This is one of two side walls of a timber grapple's frame. It joins the rotator's seat above to the jaw pivots below. The datum is midway between the pivots: x along the frame, y out from its centre plane, z up.

- Pivot bosses, 70 mm across: x ±290, z 0, spanning y 113 to 157.
- Belly plate: its edge at y 134, its underside near z −122 on a 3,000 mm radius. It is 8 mm thick and has openings 150 mm wide for bark.
- Rotator seat: its edge at y 106, z 228.
- Hood: top at z 238, ends falling at 53° from x ±145.
- A 40 mm pin is fitted from outside at x −223, z 33, with two screw heads of 14 mm at (−204, 53) and (−195, 36).
- A socket for a 27 mm hexagon passes at x 132, z 166, rising outward at 35°.
- Load: 16 kN from the seat to the bosses. The closing jaws also push the bosses apart along x, with up to 130 kN in this wall when one jaw alone bears.
- Bark must be able to fall out.
- 400 a year.

The wall has to stand at y 134 beside the belly but at y 106 beside the seat. I use one 8 mm S355 plate, laser-cut and bent once: upright to z 95, then leaning in by 12° round an 18 mm inside radius. One bend needs no seam between foot and head.

The boss holes are 70.4 mm, so the bosses slide in before welding. The plate runs out to x ±340, which leaves about 15 mm beyond each hole.

The pin and its two screws share one drop-shaped opening: 42 mm round for the pin, with 20 mm rounds for the screw heads. It points away from the pivot and leaves 18 mm of plate beside the boss hole. A 48 mm hole in the leaning part passes the socket, which crosses it at a slant.

A low window, 244 × 82 mm with round ends, lets out bark that heaps up. Its sill stands 61 mm above the belly plate, and what lies lower falls through the belly's own openings. About 75 mm of plate remains beneath the window. The jaws' 130 kN acts at z 0, between this strip at z −90 and the plate above the window, whose middle is at z 134. The strip takes 130 × 134 / 224 = 78 kN, which is 130 MPa over 75 × 8 mm, against 355 MPa for S355. The lower edge follows the belly's arch.

The model, in FreeCAD:

```python
"""Far side, drawn lying on its outer face: x along the frame, y up (the brief's z), z inward from the brief's y 142."""

import FreeCAD as App
import Part
from FreeCAD import Vector
from math import acos, atan2, cos, degrees, radians, sin, tan

PIVOT_X = 290
BASE_AT = (-67, 33)         # the base pin, 40 mm: outward from the pivot at x -290, and up
WELD_GAP = 0.4              # on the diameter, where a tube stands in a cut hole
FRAME_TOP = 238
SIDE_T, SIDE_CREASE, SIDE_LEAN, SIDE_BEND_R = 8, 95, 12, 18
SIDE_FOOT = [(278, 56, 60), (340, 36, 46), (340, -18, 46), (236, -136, 25)]     # x, up, radius
ARCH_APEX, ARCH_R = -123, 3000
WINDOW_L, WINDOW_H, WINDOW_AT = 244, 82, -12
ACCESS_PIN_R, ACCESS_R = 21, 10                                                 # the base pin and its screws go in through a drop-shaped opening in the far side
SOCKET_HOLE, SOCKET_HOLE_AT = 48, (132, 67)                                     # in the leaning part, for the socket; x, and up the plate from the bend's upper end
HOOD_T = 10
HOOD_CORNER = 145
HOOD_SLOPE = 53
HOOD_BEND_R = 22
RETAINER_PCD = 56
FLAG_SCREWS = (-20, 20)                                                         # the base pin's two screws, in degrees from BASE_CLOCK
BASE_CLOCK = 154
FRAME_BOSS_D = 70


def polar(radius, angle):
    return Vector(radius * cos(radians(angle)), radius * sin(radians(angle)), 0)


def disc(x, y, radius):
    return Part.Face(Part.Wire(Part.makeCircle(radius, Vector(x, y, 0))))


def rounded(corners):
    """An outline through corners (x, y, radius)."""
    points = [Vector(x, y, 0) for x, y, radius in corners]
    turns = []
    for i, (x, y, radius) in enumerate(corners):
        corner = points[i]
        back = (points[i - 1] - corner).normalize()
        ahead = (points[(i + 1) % len(points)] - corner).normalize()
        half = back.getAngle(ahead) / 2
        start = corner + back * (radius / tan(half))
        middle = corner + (back + ahead).normalize() * (radius / sin(half) - radius)
        end = corner + ahead * (radius / tan(half))
        turns.append((radius, start, middle, end))
    edges = []
    for (radius, start, middle, end), following in zip(turns, turns[1:] + turns[:1]):
        if radius:
            edges.append(Part.Arc(start, middle, end).toShape())
        edges.append(Part.LineSegment(end, following[1]).toShape())
    return Part.Face(Part.Wire(edges))


def mirrored(corners):
    """Corners of the right half, followed by those of the left."""
    return corners + [(-x, y, radius) for x, y, radius in reversed(corners) if x]


def belt(circles):
    """The outline that a belt takes round circles (centre, radius), listed anticlockwise."""
    pairs = list(zip(circles, circles[1:] + circles[:1]))
    normals = [degrees(atan2(b.y - a.y, b.x - a.x) - acos((ra - rb) / (b - a).Length)) for (a, ra), (b, rb) in pairs]
    edges = []
    for i, ((a, ra), (b, rb)) in enumerate(pairs):
        start, end = normals[i - 1], normals[i]
        middle = start + (end - start) % 360 / 2
        edges.append(Part.Arc(a + polar(ra, start), a + polar(ra, middle), a + polar(ra, end)).toShape())
        edges.append(Part.LineSegment(a + polar(ra, end), b + polar(rb, end)).toShape())
    return Part.Face(Part.Wire(edges))


def screw_places(at, clock, screws):
    return [Vector(at[0], at[1], 0) + polar(RETAINER_PCD / 2, clock + angle) for angle in screws]


def slope_x(up):
    """Where the frame's sloping end lies at a height."""
    return HOOD_CORNER + (FRAME_TOP - up) / tan(radians(HOOD_SLOPE))


CREASE_X = slope_x(SIDE_CREASE + 5)
SIDE_RISE = (FRAME_TOP - SIDE_CREASE - (SIDE_BEND_R + SIDE_T) * sin(radians(SIDE_LEAN))) / cos(radians(SIDE_LEAN))


def side_foot():
    outline = rounded(mirrored([(CREASE_X, SIDE_CREASE, 0), *SIDE_FOOT, (0, ARCH_APEX, ARCH_R)]))
    window_x = (WINDOW_L - WINDOW_H) / 2
    window = belt([(Vector(x, WINDOW_AT, 0), WINDOW_H / 2) for x in (-window_x, window_x)])
    bosses = [disc(x, 0, (FRAME_BOSS_D + WELD_GAP) / 2) for x in (-PIVOT_X, PIVOT_X)]
    return outline.cut([window, *bosses])


def side_head():
    return rounded(mirrored([(CREASE_X, 0, 0), (HOOD_CORNER, SIDE_RISE, HOOD_BEND_R + HOOD_T)]))


def far_foot():
    ways_in = [(Vector(BASE_AT[0], BASE_AT[1], 0), ACCESS_PIN_R), *[(at, ACCESS_R) for at in reversed(screw_places(BASE_AT, BASE_CLOCK, FLAG_SCREWS))]]
    return side_foot().cut(belt([(Vector(-PIVOT_X - at.x, at.y, 0), radius) for at, radius in ways_in]))


def far_head():
    return side_head().cut(disc(*SOCKET_HOLE_AT, SOCKET_HOLE / 2))


foot = far_foot().extrude(Vector(0, 0, SIDE_T))
head = far_head().extrude(Vector(0, 0, SIDE_T))

bend = (Vector(0, SIDE_CREASE, SIDE_T + SIDE_BEND_R), Vector(1, 0, 0))
crease = max(foot.Faces, key=lambda face: face.CenterOfMass.y)
side = foot.fuse([
    crease.revolve(*bend, SIDE_LEAN),
    head.translated(Vector(0, SIDE_CREASE, 0)).rotated(*bend, SIDE_LEAN),
])

result = side.removeSplitter()
Part.show(result)
```
